- The upper row of fangs in a toy dinosaur's open mouth, seen from the front and both sides.
- Datum: front of the gum plane on the head's centre plane. Measure along the gum, up from it and out to the sides.
- The gum opening is 101.6 mm long. Its half width is 15 mm at the front, 32.3 mm from 22 to 60 along, and 29.3 mm at the back. It is 2.3 mm high.
- Four ledges a side, at 15.5, 38.5, 62.5 and 83 along, start 26 mm out and lie 0.3 mm below the gum plane.
- Two 2.9 mm screws cross the head at 25.6 along, 16.8 up and at 77.7 along, 16.3 up. They clamp a 3 mm gap centred 9 mm left of the middle.
- Free depth below the gum: 50 mm in front, 30 mm at the back.
- A 90 N pull on any fang must not free it. No sharp points.
- Quantity: 30,000 a year.

Twelve loose fangs would be twelve parts to lose, so they hang from one 2 mm plate, moulded together in PP. The plate fills the gum opening, and its edges lie 4 to 6 mm over the ledges. These carry a pull on a fang close to where it acts. Two 3 mm tabs stand up from the plate into the clamping gap and keep the row from shifting.

The fangs are 12 to 25 mm long, shortest at the back where the mouth is shallow. Their tips are blunt, 2 to 4 mm across. The roots are up to 15 mm wide, so the fangs are cored out to a wall of 1.3 to 2 mm. Cores that ended at 40 % of the length would leave the fangs solid beyond them and up to 6.5 mm thick, four times the 1.6 mm wall at that depth, and they would sink. So the cores run on to 80 % of the length in the eight side fangs and 70 % in the four front ones, narrowing to 1 mm thick at their ends. Only the tips stay solid, less than 4 mm thick, and any sink there is slight.

Fangs and tabs lie along the mould's pull. Only the two 3.3 mm screw holes run across it, and side cores form them.

The part in CadQuery (millimetres):

```python
"""Upper teeth. The origin is the brief's datum: x runs along the gum, y to the left and z down, so the fangs point to +z and the tabs to -z.
UPPER_GUM and UPPER_TAB are (x, z) on the whole toy, with z up."""

import math
import cadquery as cq

THIN_WALL = 2.0
SMALL_CLEAR = 3.3
TAB, TAB_OFF = 3, 9  # the tabs' thickness, and how far left of the head's middle they stand
UPPER_GUM, UPPER_TILT = (10, 437), 5
UPPER_PLATE = ((0, 15), (3.5, 27), (22, 32), (60, 32), (101, 29))  # (along the mouth, half width)
UPPER_TEETH = ((5, 8, 85, 11, 16), (8, 21.5, 55, 10, 15), (26, 27, 10, 15, 24), (51, 27.5, 0, 15, 25), (73, 26.5, 0, 14, 17), (92, 25, 0, 12, 12))  # along, out, turn, width, length
UPPER_TAB = ((34, 456), (86, 460))
ORIGIN, X_AXIS, Y_AXIS, Z_AXIS = (0, 0, 0), (1, 0, 0), (0, 1, 0), (0, 0, 1)
UPPER_MOUTH = (
    cq.Location((UPPER_GUM[0], 0, UPPER_GUM[1]))
    * cq.Location(ORIGIN, Y_AXIS, -UPPER_TILT)
    * cq.Location(ORIGIN, X_AXIS, 180)
)


def tan(angle):
    return math.tan(math.radians(angle))


def plan(half):
    return [*((x, -y) for x, y in half), *half[::-1]]


def tooth(along, out, turn, width, length, wall=0):
    """A blunt fang, or with `wall` the core that hollows it nearly to the tip."""
    deep, end, size = (7.5, 0.8, 0.5) if width > 11 else (6, 0.7, 0.6)  # the core ends at this share of the length, where the fang has shrunk to this size
    if wall:
        rings = [(-3, 1), (length * 0.4, 0.86), (length * end, size)]
    else:
        rings = [(-1, 1), (length * 0.4, 0.86), (length * 0.8, 0.5), (length, 0.26)]
    wires = [
        cq.Wire.makeEllipse(
            width / 2 * k - wall,
            max(deep / 2 * max(k, 0.36) - wall, 0.5),
            cq.Vector(0, 0, z),
            cq.Vector(*Z_AXIS),
            cq.Vector(*X_AXIS),
        )
        for z, k in rings
    ]  # the core stays 1 mm thick at its end
    solid = cq.Solid.makeLoft(wires, wall > 0)  # the core's sides are straight, so that it draws
    return (
        cq.Workplane(obj=solid)
        .rotate(ORIGIN, Z_AXIS, math.copysign(turn, out))
        .translate((along, out, 0))
    )


def gum_tab(x, y, z):
    """A tab on the back of the row of teeth that the skull's screws clamp, drafted both ways from the gum."""
    top, bottom = -THIN_WALL + 0.5, z - 4.5
    inset = (z + THIN_WALL) * tan(0.55)
    end = inset + (top - bottom) * tan(0.55)
    return (
        cq.Workplane("XY", origin=(x, y, top))
        .rect(12 - 2 * inset, TAB - 2 * inset)
        .workplane(offset=bottom - top)
        .rect(12 - 2 * end, TAB - 2 * end)
        .loft(ruled=True)
    )


def screw_hole(x, y, z):
    """The side core for a tab's hole, which widens to the left."""
    r, length = SMALL_CLEAR / 2, 2 * TAB
    return cq.Workplane(
        obj=cq.Solid.makeCone(
            r, r + length * tan(0.6), length, cq.Vector(x, y - TAB, z), cq.Vector(*Y_AXIS)
        )
    )


teeth = [(along, way * out, *rest) for along, out, *rest in UPPER_TEETH for way in (1, -1)]
spots = [(UPPER_MOUTH.inverse * cq.Location((x, -TAB_OFF, z))).toTuple()[0] for x, z in UPPER_TAB]

# the gum and its hollow fangs
piece = cq.Workplane("XY", origin=(0, 0, -THIN_WALL)).polyline(plan(UPPER_PLATE)).close().extrude(THIN_WALL)
for t in teeth:
    piece = piece.union(tooth(*t))
for t in teeth:
    piece = piece.cut(tooth(*t, 1.6))

# the tabs and their screw holes
for p in spots:
    piece = piece.union(gum_tab(*p))
for p in spots:
    piece = piece.cut(screw_hole(*p))

result = piece
```
